The main switch of an indoor walking robot sits in the body's rear wall, which is the piece wanted here. Ten a year. Datum: body centre, x toward the rear, mm.
- The wall stands between a floor plate and a deck 36.5 apart, both ending in a hollow arc of radius 117 about (222.1,0).
- Tapping screws, 2 × 6, enter from above and below at (105.4,±32.2), reaching 4 past each plate.
- Pegs on the floor plate, 3 across and 2.4 high, stand at (104.7,±27.1).
- Beyond each end stands a hip servo, 32 wide, with a pad of the deck on it, 33.3 wide. Their middle lines run through (111,±70) at ±50° to x, and the wall stays clear of both.
- Switch: a snap-in rocker with a 21 × 15 rim and a 19.2 × 13 cut-out, for panels 0.8 to 2.5 thick. With its connectors it reaches 33 inward, under the computer's USB plugs, which begin 25.8 above the floor plate; so its centre lies at y = 0, 17 above that plate. It is pressed in by hand from outside, and pulled out again for service.

A snap-in switch wants a flat seat, and the plates' edge is curved: over the 21 mm rim the arc departs from flat by 0.47 mm. So the wall follows the arc as a 2.4 mm band, and its middle is a flat panel 25.8 mm wide. The panel is 2.4 mm thick too, just inside the switch's 2.5 mm limit. The window is 0.2 mm over the nominal cut-out each way, and its centre is 17 mm above the wall's foot.

At each end a post takes the tapping screws in 1.7 mm pilot holes from above and below. Low bosses at the foot hold the 3.6 mm sockets for the pegs.

The piece is printed in PETG, standing on its top edge so that the sockets open upward. The window's far edge and the bosses are supported. For ten a year that costs a little cleaning and no tool.

The model, in build123d:

```python
"""Rear wall. A flat panel in its middle takes the main switch. x and y are the body's; z = 0 is the wall's mid-height, 18.25 above its foot"""

import math
from build123d import *

HIP_X, HIP_Y, HIP_ANGLE, HIP_MID = 111, 70, 50, 100
HIPS = [(HIP_X, -HIP_Y, -HIP_ANGLE), (HIP_X, HIP_Y, HIP_ANGLE), (0, HIP_MID, 90), (-HIP_X, HIP_Y, 180 - HIP_ANGLE), (-HIP_X, -HIP_Y, HIP_ANGLE - 180), (0, -HIP_MID, -90)]
M2_CLEAR = 2.4
M2_PILOT = 1.7
PILOT_DEPTH = 6
FIT = 0.3
SERVO_FLANGE = 16
ARM_TIP, ARM_HALF, SIDE_R, END_R = -19, 19, 50, 117
DECK_UNDER = 20.5
PAD_END = -40
WALL_T, WALL_INSET, POST_U, POST_V, POST_D = 2.4, 0.5, -32.5, 20, 6.4
PEG_D, PEG_H, PEG_INSET, SIDE_PEGS, END_PEG = 3, 2.4, 3.5, (10, 44), 13  # two pegs locate each wall, at these angles round its scallop
SWITCH_X, SWITCH_Z, SWITCH_PLAY = 105.5, 1, 0.2
ROCKER_SWITCH_L = 21  # rim length, in front of the panel
ROCKER_SWITCH_CUT_L = 19.2  # cut-out length
ROCKER_SWITCH_CUT_W = 13  # cut-out width
CAP = (Align.CENTER, Align.CENTER, Align.MAX)
SIDES = (1, -1)
FLIP = Rot(180, 0, 0)
ARMS = [Pos(x, y) * Rot(0, 0, angle) for x, y, angle in HIPS]


def on_arms(points, arms=ARMS):
    """Points given from a hip's axis, in the body's plan."""
    return [tuple((arm * Pos(u, v)).position)[:2] for arm in arms for u, v in points]


POSTS = on_arms([(POST_U, -POST_V), (POST_U, POST_V)])
TIPS = on_arms([(ARM_TIP, -ARM_HALF), (ARM_TIP, ARM_HALF)])


def scallop(k):
    """Centre and radius of the hollow edge between arm k and the next."""
    a, b, radius = Vector(TIPS[2 * k + 1]), Vector(TIPS[(2 * k + 2) % 12]), SIDE_R if k % 3 else END_R
    return (a + b) / 2 + (b - a).normalized().rotate(Axis.Z, -90) * math.sqrt(radius ** 2 - (b - a).length ** 2 / 4), radius


def body_outline(inset=0.0):
    """Six arms with scallops between them."""
    with BuildSketch() as outline:
        Polygon(*TIPS, align=None)
        for k in range(len(ARMS)):
            centre, radius = scallop(k)
            with Locations(centre):
                Circle(radius + inset, mode=Mode.SUBTRACT)
    return outline.sketch


def on_each_arm(start, end, width):
    """A rectangle along each arm, from start to end as measured from the hip's axis."""
    with BuildSketch() as rectangles:
        with Locations(*[arm * Pos((start + end) / 2, 0) for arm in ARMS]):
            Rectangle(end - start, width)
    return rectangles.sketch


WALL_H = DECK_UNDER + SERVO_FLANGE


def wall_pegs(k):
    """Where the two pegs under wall k stand."""
    centre, radius = scallop(k)
    x, y = math.copysign(1, centre.X), math.copysign(1, centre.Y)
    ways = [Vector(0, y).rotate(Axis.Z, -x * y * angle) for angle in SIDE_PEGS] if k % 3 else [Vector(x, 0).rotate(Axis.Z, s * END_PEG) for s in SIDES]
    return [tuple(centre - way * (radius + PEG_INSET))[:2] for way in ways]


def wall_plan(k):
    """The wall between arm k and the next: a band along the scallop, thickened to a post beside each servo."""
    centre, radius = scallop(k)
    posts = [Vector(POSTS[2 * k + 1]), Vector(POSTS[(2 * k + 2) % 12])]
    with BuildSketch() as plan:
        with Locations(centre):
            Circle(radius + WALL_INSET + WALL_T)
        for arm, s in ((ARMS[k], 1), (ARMS[(k + 1) % 6], -1)):
            with Locations(arm * Pos(POST_U, s * POST_V)):
                Circle(POST_D / 2)
                Rectangle(ARM_TIP - POST_U, POST_D, align=(Align.MIN, Align.CENTER))
                Rectangle(POST_D, 3 * POST_D, align=(Align.CENTER, Align.MIN if s > 0 else Align.MAX))
        add(body_outline(WALL_INSET), mode=Mode.INTERSECT)
        add(on_each_arm(PAD_END, 0, 2 * POST_V - POST_D), mode=Mode.SUBTRACT)
    band = Face(plan.faces().sort_by(SortBy.AREA)[-1].outer_wire())
    return band.fillet_2d(0.6, band.vertices().filter_by(lambda v: min(math.dist((v.X, v.Y), tip) for tip in TIPS) < POST_D / 2)), posts


def wall(k):
    """The wall with its screw holes and the pegs' sockets; the rear wall, k = 0, has these in low bosses at its foot only"""
    plan, posts = wall_plan(k)
    top, bottom = Pos(0, 0, WALL_H / 2), FLIP * Pos(0, 0, WALL_H / 2)
    with BuildPart() as panel:
        extrude(plan, amount=WALL_H / 2, both=True)
        with BuildSketch(Plane.XY.offset(-WALL_H / 2)):
            with Locations(*wall_pegs(k)):
                Circle(POST_D / 2)
            add(body_outline(WALL_INSET), mode=Mode.INTERSECT)
        extrude(amount=WALL_H if k % 3 else 2 * PEG_H)
        with Locations(*[Pos(post) * end for post in posts for end in (top, bottom)]):
            CounterSinkHole(M2_PILOT / 2, M2_CLEAR / 2, PILOT_DEPTH, 90)
        with Locations(*[Pos(x, y) * end for x, y in wall_pegs(k) for end in ((top, bottom) if k % 3 else (bottom,))]):
            Cylinder(PEG_D / 2 + FIT, PEG_H + 2 * FIT, align=CAP, mode=Mode.SUBTRACT)
    return panel.part


with BuildPart() as rear:
    add(wall(0))
    with Locations((SWITCH_X - WALL_T / 2, 0)):
        Box(4 * WALL_T, ROCKER_SWITCH_L + 1, WALL_H, mode=Mode.SUBTRACT)
        Box(WALL_T, ROCKER_SWITCH_L + 2 * WALL_T, WALL_H)
        with Locations((0, 0, SWITCH_Z + SERVO_FLANGE - WALL_H / 2)):
            Box(WALL_T, ROCKER_SWITCH_CUT_L + SWITCH_PLAY, ROCKER_SWITCH_CUT_W + SWITCH_PLAY, mode=Mode.SUBTRACT)

result = rear.part
```
